A robot arm has to stand on an open frame of aluminium profile, and this part joins the two. Take the arm's vertical axis as datum. The arm's round foot is 149 mm across, with an 18 mm thick flange for four M8 screws on a 132 mm circle at 45° to the frame, and two 8 mm locating pins on a 120 mm circle along x. Two 45 mm wide rails run crosswise below, centred at x = -90 and x = 110, with slots for M8 nuts along their middle. A work deck begins at x = 200. The arm weighs up to 270 N with its load, and an emergency stop can tip or twist it with 170 N m in any direction. Make 20 a year for dry indoor use.

Stress does not set the thickness. The rails leave a span of 155 mm, and the arm's axis is 87.5 mm from the farther one, so 170 N m bends the plate with at most 170 × 87.5/155 = 96 N m. That is about 7 MPa in a 220 x 20 mm section. Threads do: the foot is screwed from above into the plate itself, and 20 mm of 6061 gives an M8 x 35 screw 17 mm of thread below the 18 mm flange. It also gives the pins depth.

The plate is 245 mm long, to the outer edges of both rails, so it bears on their full width. Four M8 screws at y = ±90 hold it to them; their heads sink into 11 mm deep counterbores, with 9 mm left to clamp.

The outline is laser-cut. All holes are then made on the mill in one set-up, so that the two reamed pin holes and the threads agree.

CAD program (OpenSCAD, mm):

```openscad
/* Arm plate. x = 0 is the middle of the frame, so the arm's axis stands at x = -270, y = 0; z = 0 is the underside, which lies on the rails. */

$fn = 96;
eps = 0.2;

CLEAR_M8 = 9;
ARM_X = -270;
FOOT_CIRCLE = 132;
FOOT_PINS = 120;
PROFILE_W = 45;
FRAME_L = 765;
FRAME_X = (FRAME_L - PROFILE_W) / 2;
TOP_RAIL = -160;
ARM_PLATE_X = [-FRAME_L / 2, TOP_RAIL + PROFILE_W / 2];
ARM_PLATE_W = 220;
ARM_PLATE_PITCH = 180;
t = 20;
corner = 10;
head_d = 15;
head_depth = 11;
thread_d = 8;
pin_d = 8;

// A hole from the top face down; depth is that of the full diameter.
module hole(d, depth, through = true) {
    bottom = t - depth - (through ? eps : 0);
    translate([0, 0, bottom])
        cylinder(d = d, h = t + eps - bottom);
}

module arm_plate_holes() {
    // screws into the rails
    for (x = [-FRAME_X, TOP_RAIL], y = [-ARM_PLATE_PITCH / 2, ARM_PLATE_PITCH / 2])
        translate([x, y, 0]) {
            hole(CLEAR_M8, t);
            hole(head_d, head_depth, through = false);
        }

    translate([ARM_X, 0, 0]) {
        // M8 threads for the arm's foot
        for (k = [0:3])
            rotate([0, 0, 45 + 90 * k])
                translate([FOOT_CIRCLE / 2, 0, 0])
                    hole(thread_d, t);

        // reamed pin holes
        for (side = [-1, 1])
            translate([side * FOOT_PINS / 2, 0, 0])
                hole(pin_d, t);
    }
}

module arm_plate_outline() {
    offset(r = corner)
        offset(delta = -corner)
            translate([ARM_PLATE_X[0], -ARM_PLATE_W / 2])
                square([ARM_PLATE_X[1] - ARM_PLATE_X[0], ARM_PLATE_W]);
}

difference() {
    linear_extrude(height = t)
        arm_plate_outline();
    arm_plate_holes();
}
```
